A metal diaphragm seals the valve of a hydrogen flow controller. This part passes the force of the valve's screws to the diaphragm's rim. Heights are from the diaphragm's upper face, on the valve axis.

- Pocket in the block: 19 mm bore.
- Diaphragm: 18.8 mm across, 0.15 mm thick. Under it lies a soft nickel ring, 14 mm outside and 13.2 mm inside, that must be crushed evenly all round.
- Bridge: its underside lies at 8.55 mm. It is an 18.9 mm disc with two 3.2 mm slots open to one side, so it does not press evenly.
- Actuator tube: 11.2 mm in diameter, passes through the middle and slides 0.05 mm without touching.
- Load: 12 kN from the screws, all of it through this part.
- It stays outside the gas.
- 4,000 a year, fitted by hand.

The load arrives unevenly through a slotted disc and has to leave evenly on a narrow nickel ring. Depth does that: a plain ring 8.55 mm tall is stiff enough to bridge the slots.

I turn it from 303 stainless steel, which cuts easily and needs no better corrosion resistance outside the gas. Both ends are then ground parallel, because any wedge would go straight into the crush.

The outside is 18.9 mm, 0.05 mm clear of the pocket all round. The bore is 12.4 mm. That clears the sliding tube by 0.6 mm, and with the 0.2 mm chamfer on the lower edge the ring starts to press at 12.8 mm, still inside the nickel ring's 13.2 mm.

Nothing stops a hand from fitting the ring upside down. With only the lower end chamfered, that would put a sharp ground edge on the 0.15 mm diaphragm. So both edges of the upper end have the same 0.2 mm chamfer, and either end can go down.

The model, in build123d:

```python
"""Clamp ring. Deep and stiff, it presses the diaphragm's rim evenly onto the valve seal.

The ring stands on z = 0, the diaphragm's upper face; the constants ending in _Z are heights from the block's floor.
"""

from build123d import *

LEDGE_Z = 18.5
SEAT_DROP = 0.08  # the flat diaphragm is sprung down this far, and so follows the presser up
CLAMPED_D = 18.9
DIAPHRAGM_T = 0.15
RING_BORE = 12.4
PRESSER_T = 1.2
TUBE_FLOOR = 4
CLOSING_DISCS = dict(outside=8, inside=4.2, thick=0.4, fitted=0.49, count=7)  # each 0.6 free; stacks are picked for 160 N as fitted
RING_Z = LEDGE_Z + DIAPHRAGM_T
PRESSER_Z = RING_Z - SEAT_DROP
TUBE_Z = PRESSER_Z + PRESSER_T
CLOSING_Z = TUBE_Z + TUBE_FLOOR
BRIDGE_Z = CLOSING_Z + CLOSING_DISCS["count"] * CLOSING_DISCS["fitted"]
BREAK = 0.2
UP = (Align.CENTER, Align.CENTER, Align.MIN)


def rod(d, start, end, mode=Mode.ADD):
    with Locations((0, 0, start)):
        Cylinder(d / 2, end - start, align=UP, mode=mode)


def bore(d, start, end):
    rod(d, start, end, Mode.SUBTRACT)


def ring(outside, inside, height):
    with BuildPart() as part:
        rod(outside, 0, height)
        bore(inside, 0, height)
    return part.part


with BuildPart() as clamp:
    add(ring(CLAMPED_D, RING_BORE, BRIDGE_Z - RING_Z))
    chamfer(clamp.edges().filter_by(GeomType.CIRCLE), BREAK)  # both ends alike: either can go down on the diaphragm

result = clamp.part
```
